- Job: cover an opening in a robot's base and hold the small circuit board behind it, so that the two come out as one.
- All positions are from the opening's centre.
- Opening: 80 wide, 54 high, corner radius 7.
- Seat round it: flat, 106 × 80, corner radius 7, sunk 2.5 into the base's sloping side at the top and 4.1 at the bottom; four M4 threads at (±45, ±32).
- Board: 76 × 48, on four M3 spacers 12 long at (±33, ±19), which are screwed on from outside.
- The board weighs little; the cover sees only knocks and dust in a welding cell.
- Quantity: 200 a year.

The board must leave through the opening with its cover, so the part is a plain lid with the spacers' holes in it. Mild steel sheet of 3.04 mm, laser cut, needs no tool and resists knocks.

At 101 × 75 the lid overlaps the opening by 10.5 on every side and keeps 2.5 clear of the recess. It lies within about 1 mm of flush with the base's side, where little can catch it. Holes of 4.5 suit the M4 screws.

Four holes of 3.4 on 66 × 38 carry the spacers. With the board centred on the lid, its edges clear the opening by 2 at the ends and 3 above and below, and its square corners clear the opening's round ones by 0.6, enough to draw it out straight. Tumbling removes the burr, and powder coating keeps rust off.

The model, in CadQuery:

```python
"""Board plate. The opening's centre is at x = -204, y = 88, with y up; the outer face is at z = 0, and the face at z = 3.04 lies on the seat."""

import cadquery as cq

CLEARANCE = {3: 3.4, 4: 4.5}

centre = (-204, 88)
half = (40, 27)  # half: of its window
THIN = 3.04

result = (
    cq.Workplane("XY", origin=(*centre, 0))
    .box(2 * (half[0] + 10.5), 2 * (half[1] + 10.5), THIN, centered=(True, True, False))
    .edges("|Z")
    .fillet(5)
    .faces(">Z")
    .workplane(origin=(*centre, THIN))
    .rarray(2 * (half[0] + 5), 2 * (half[1] + 5), 2, 2)
    .hole(CLEARANCE[4])
    .rarray(2 * 33, 2 * 19, 2, 2)
    .hole(CLEARANCE[3])  # the board comes out with it
)
```
